- Wing of a flying wooden swan that beats about 30 times a minute. It should be light and look like a wing from above and below.
- Datum: the hinge axis, running fore and aft; x outward, y to the head, z up, wing level.
- Hinge: a brass lug 8 mm wide, rounded to 2 mm radius about the axis. The body's flank is at x = -4. A pin 1 mm in diameter and 20 mm long goes in from the tail side; it must be tight in the wing.
- Drive: a 0.6 mm wire link from below, its eye 2.4 mm outside, on a 1 mm wire staple. The staple's crown is centred at x = 14, z = -1.5, with legs 6 mm apart pointing up. The link turns about 60° relative to the wing.
- Swing: 43.5° up to 18° down, up to 7° more by adjustment.
- Reach no more than 125 mm from the hinge.
- If held at the tip: about 1.6 N.
- 600 a year.

Weight far from the hinge costs most, so the wing thins outward: 5 mm at the root, 1.2 mm at the tip, 110 mm out. The widest chord is about 43 mm. The underside is flat and the top crowned. It is walnut, routed from both faces.

The root is a knuckle 22 mm wide with an 8.5 mm fork for the lug. Its arms are 6.75 mm wide, and a 0.9 mm pilot grips the pin. The knuckle reaches 2.6 mm behind the axis. Facets above and below keep every corner within 2.75 mm of it, so 1.25 mm remains to the flank; square corners would pass at 0.4 mm.

The link's thrust goes into wood, not glue. The staple's crown lies on the floor of a groove 1.5 mm deep, which also fixes the pivot's height and so keeps the wings level. A slot across it, 7.5 x 1.5 mm and 2.7 mm deep, gives the eye room to turn and leaves about 2 mm of wood above. The trailing edge steps in beside the knuckle.

CAD program (build123d, mm):

```python
"""Right wing. Its hinge is the y axis."""

from bisect import bisect_right
from functools import cache
from build123d import *

LUG_W = 8
HINGE_PIN_HOLE = 0.9
ROOT_W, ROOT_T, ROOT_HEEL, ROOT_FACET = 22, 5, 2.6, 1.6
ROOT_NOTCH = [(5.5, -8.5), (5.5, -14.5), (26, -14.5), (26, -10.6)]  # the trailing edge steps in beside the knuckle
FORK_W, FORK_END, FORK_R = LUG_W + 0.5, 4, 1.6
WING_ROWS = [
    (-9, -ROOT_W / 2, ROOT_W / 2, 4.8, ROOT_T),
    (3, -ROOT_W / 2, ROOT_W / 2, 4.8, ROOT_T),
    (12, -10.5, 16, 3.3, 4.8),
    (21, -10, 22.5, 2.2, 4.2),
    (32, -10.5, 27, 1.9, 3.6),
    (46, -13, 29, 1.7, 3.2),
    (61, -14.5, 28, 1.6, 2.9),
    (76, -13, 23.5, 1.5, 2.5),
    (90, -9, 15.5, 1.3, 2),
    (102, -4.5, 7, 1.2, 1.6),
    (110, -0.7, 0.7, 1.1, 1.2),
]
WING_SECTIONS = 41
STAPLE_X = 14
STAPLE_W = 6
STAPLE_HOLE = 1.1
STAPLE_SEAT = 1.5  # the crown lies on the floor of a groove this deep, which levels the wings and takes the link's thrust
STAPLE_RELIEF_D, STAPLE_RELIEF_DEPTH = 2, 1.9  # room for its bends
RECESS_X, RECESS_L, RECESS_W, RECESS_DEPTH = 12.3, 7.5, 1.5, 2.7  # slot for the eye, across that groove
DOWN = (Align.CENTER, Align.CENTER, Align.MAX)


def faired(rows, count):
    """Rows at even steps, on curves that pass through the given rows and never overshoot them."""
    stations = [row[0] for row in rows]
    rates = [[(v - u) / (b[0] - a[0]) for u, v in zip(a, b)] for a, b in zip(rows, rows[1:])]
    slopes = [rates[0], *([2 * p * q / (p + q) if p * q > 0 else 0 for p, q in zip(a, b)] for a, b in zip(rates, rates[1:])), rates[-1]]
    out = []
    for i in range(count):
        at = stations[0] + (stations[-1] - stations[0]) * i / (count - 1)
        k = min(bisect_right(stations, at), len(rows) - 1) - 1
        step = stations[k + 1] - stations[k]
        t = (at - stations[k]) / step
        out.append([(1 - t) ** 2 * ((1 + 2 * t) * a + t * step * p) + t * t * ((3 - 2 * t) * b + (t - 1) * step * q) for a, b, p, q in zip(rows[k], rows[k + 1], slopes[k], slopes[k + 1])])
    return out


@cache
def wing_skin():
    under = -ROOT_T / 2
    with BuildPart() as skin:
        for x, trailing, leading, edge, middle in faired(WING_ROWS, WING_SECTIONS):
            with BuildSketch(Plane.YZ.offset(x)):
                with BuildLine():
                    Polyline((trailing, under + edge), (trailing, under), (leading, under), (leading, under + edge))
                    ThreePointArc((leading, under + edge), ((leading + trailing) / 2, under + middle), (trailing, under + edge))
                make_face()
        loft()
        with BuildSketch(Plane.XZ):  # the knuckle's end has a facet above and below
            Rectangle(ROOT_W, 2 * ROOT_T, align=(Align.MAX, Align.CENTER))
            land = ROOT_T / 2 - ROOT_FACET
            Polygon((0, land + ROOT_HEEL), (-ROOT_HEEL, land), (-ROOT_HEEL, -land), (0, -land - ROOT_HEEL), align=None, mode=Mode.SUBTRACT)
        extrude(amount=ROOT_W, both=True, mode=Mode.SUBTRACT)
    return skin.part


skin = wing_skin()
with BuildPart() as wing:
    add(skin)
    with BuildSketch():
        with Locations((FORK_END, 0)):
            RectangleRounded(FORK_END + ROOT_T, FORK_W, FORK_R, align=(Align.MAX, Align.CENTER))
    extrude(amount=ROOT_T, both=True, mode=Mode.SUBTRACT)
    with BuildSketch() as notch:
        Polygon(*ROOT_NOTCH, align=None)
        fillet(notch.vertices(), FORK_R)
    extrude(amount=ROOT_T, both=True, mode=Mode.SUBTRACT)
    with BuildSketch(Plane.XY.offset(RECESS_DEPTH - ROOT_T / 2)), Locations((RECESS_X, 0)):
        SlotOverall(RECESS_L, RECESS_W)
    extrude(amount=-ROOT_T, mode=Mode.SUBTRACT)
    with Locations((STAPLE_X, 0, STAPLE_SEAT - ROOT_T / 2)):
        Box(RECESS_W, STAPLE_W, ROOT_T, align=DOWN, mode=Mode.SUBTRACT)
    with Locations((STAPLE_X, 0, STAPLE_RELIEF_DEPTH - ROOT_T / 2)), GridLocations(0, STAPLE_W, 1, 2):
        Cylinder(STAPLE_RELIEF_D / 2, ROOT_T, align=DOWN, mode=Mode.SUBTRACT)
        Cylinder(STAPLE_HOLE / 2, 2 * ROOT_T, mode=Mode.SUBTRACT)
    Cylinder(HINGE_PIN_HOLE / 2, 2 * ROOT_W, rotation=(90, 0, 0), mode=Mode.SUBTRACT)

result = wing.part
```
